- Closes the cable entry in the lower wall of a motor drive, and comes out forwards, with its cables, once the front cover is off.
- Datum: middle of the opening's rear edge; x across, h forwards, mm.
- Opening: 114 wide at its open front, 113 at the rear. The side edges belong to a wall up to 3.1 thick that leans 0.6°, so it fills a band of 3.5.
- The front cover closes over it at h 46.5.
- Three grommets for power cables: 25.5 hole, 29.5 flange. They line up with cable ties at x 0 and ±37.
- Two grommets for signal cables: 16.5 hole, 20.5 flange.
- The grommets snap into a 2.5 panel.
- Cable pull is taken by the ties; only pushing by hand remains.
- No 12.5 ball may pass; flame-retardant; 20,000 a year.

In one row the five grommets would need 3 × 29.5 + 2 × 20.5 = 129.5 mm, more than the opening. I stagger them: the power holes at h 18, the signal holes between them at x ±18.5, h 35.5. Centres are then 25.5 mm apart against 25 mm for the two flange radii, so the flanges just clear and 4.5 mm of plate remains between the holes.

The plate is 2.5 mm thick to suit the grommets and 46.1 mm high, which leaves 0.4 mm under the cover. It has no fasteners. A grooved rail on each side straddles the wall, and the cover shuts it in. The groove is 4.1 mm wide because the wall leans and needs a 3.5 mm band; a snug groove would jam partway.

Flame-retardant PC-ABS is injection moulded, with a slide at each side for the groove.

The model, in build123d:

```python
"""Cable plate."""

from build123d import *

def both(x, *ys):
    """Places left and right of the centre line."""
    return [(side * x, y) for y in ys for side in (-1, 1)]


MIDDLE_D = 51
WALL = 2.5
LIP_H = 1.5
PLAY = 0.2
ENTRY_W, ENTRY_Z, CABLE_PITCH, CABLE_HOLE, SIGNAL_HOLE = 114, 3, 37, 25.5, 16.5  # M25 and M16 entries (EN 60423)
CABLES, SIGNALS = [(k * CABLE_PITCH, 18) for k in (-1, 0, 1)], both(CABLE_PITCH / 2, 35.5)


def rounds(places, d, start, end, draft=0, mode=Mode.ADD, plane=Plane.XY):
    """Round bosses or holes on the piece being built."""
    with BuildSketch(plane.offset(start)) as circles:
        with Locations(places):
            Circle(d / 2)
    extrude(circles.sketch, end - start, taper=draft, mode=mode)


def blocks(places, w, h, start, end, draft=0, mode=Mode.ADD, plane=Plane.XY, r=0):
    """Rectangular pads or windows on the piece being built."""
    with BuildSketch(plane.offset(start)) as rectangles:
        with Locations(places):
            RectangleRounded(w, h, r) if r else Rectangle(w, h)
    extrude(rectangles.sketch, end - start, taper=draft, mode=mode)


CUT = Mode.SUBTRACT
ENTRY_H, ENTRY_GROOVE = MIDDLE_D - ENTRY_Z - LIP_H - 2 * PLAY, (-0.7, WALL + 0.9)

with BuildPart() as plate:
    blocks([(0, ENTRY_H / 2)], ENTRY_W - 4, ENTRY_H, 0, WALL)
    for way in (-1, 1):  # grooved rails straddle the shell's wall
        blocks(both(ENTRY_W / 2, ENTRY_H / 2), 5.5, ENTRY_H, WALL / 2, WALL / 2 + way * 3.4, 1)
    blocks(both(ENTRY_W / 2 + 1.3, ENTRY_H / 2), 4, ENTRY_H, *ENTRY_GROOVE, mode=CUT)
    rounds(CABLES, CABLE_HOLE, 0, WALL, mode=CUT)
    rounds(SIGNALS, SIGNAL_HOLE, 0, WALL, mode=CUT)

result = plate.part
```
